A welded sheet-metal console must be held down on a cabinet's 2 mm roof, with its wires passing straight down. Inside, its side plates are 276 mm apart and its front and back sheets 193.5 mm apart. Centred below is an opening of 106 × 230 mm in the roof, with four 5.5 mm holes around it at 130 × 230 mm centres. M5 × 8 screws come up through these from inside the cabinet; once the console is closed, a nut above them could only be held blind, through the opening. The load is an operator pushing buttons and leaning on the console. Cleaning is wet, and 150 are needed a year.

Holding nuts blind through the opening would be slow, so I put the threads in this part. A plate 5 mm thick gives M5 about six turns, where the console's own sheet would give two or three. The screws reach 6 mm past the roof, so they fill the thread.

I cut the plate from 304, which welds to the console's sheets and needs no coating. It measures 193.2 × 276 mm: full width between the side plates, and 0.3 mm short the other way so that it drops in between front and back.

The window repeats the roof's opening, 106 × 230 mm with 10 mm corners, and leaves a closed frame. Its long sides are 43.6 mm wide and carry the screws 12 mm outside the window. Laser cutting makes outline and window; the four holes are then drilled and tapped.

CAD program (CadQuery, mm):

```python
"""Console floor."""

import math
import cadquery as cq

CABINET = dict(t=2)
CONSOLE = dict(x1=886, half=140, front=55, desk=122, desk_angle=52, rest=115, rest_angle=64, roof=72, floor_t=5, screws=(130, 230))
TAP = 5


def polar(r, angle, z=0):
    return cq.Vector(r * math.cos(math.radians(angle)), r * math.sin(math.radians(angle)), z)


DESK_FOOT = cq.Vector(CONSOLE["x1"], CONSOLE["front"])
DESK_HEAD = DESK_FOOT + polar(CONSOLE["desk"], 180 - CONSOLE["desk_angle"])
REST_HEAD = DESK_HEAD + polar(CONSOLE["rest"], 180 - CONSOLE["rest_angle"])
CONSOLE_X0 = REST_HEAD.x - CONSOLE["roof"]

opening = (
    cq.Workplane("XY")
    .rect(CONSOLE["screws"][0] - 24, CONSOLE["screws"][1])
    .extrude(CONSOLE["floor_t"])
    .edges("|Z")
    .fillet(10)
)

floor = (
    cq.Workplane("XY")
    .rect(round(CONSOLE["x1"] - CONSOLE_X0 - 2 * CABINET["t"] - 0.3, 1), 2 * (CONSOLE["half"] - CABINET["t"]))
    .extrude(CONSOLE["floor_t"])
    .cut(opening)
)

# Tapped holes
screw_holes = (
    cq.Workplane("XY")
    .rarray(*CONSOLE["screws"], 2, 2)
    .circle(TAP / 2)
    .extrude(CONSOLE["floor_t"])
)

result = floor.cut(screw_holes)
```
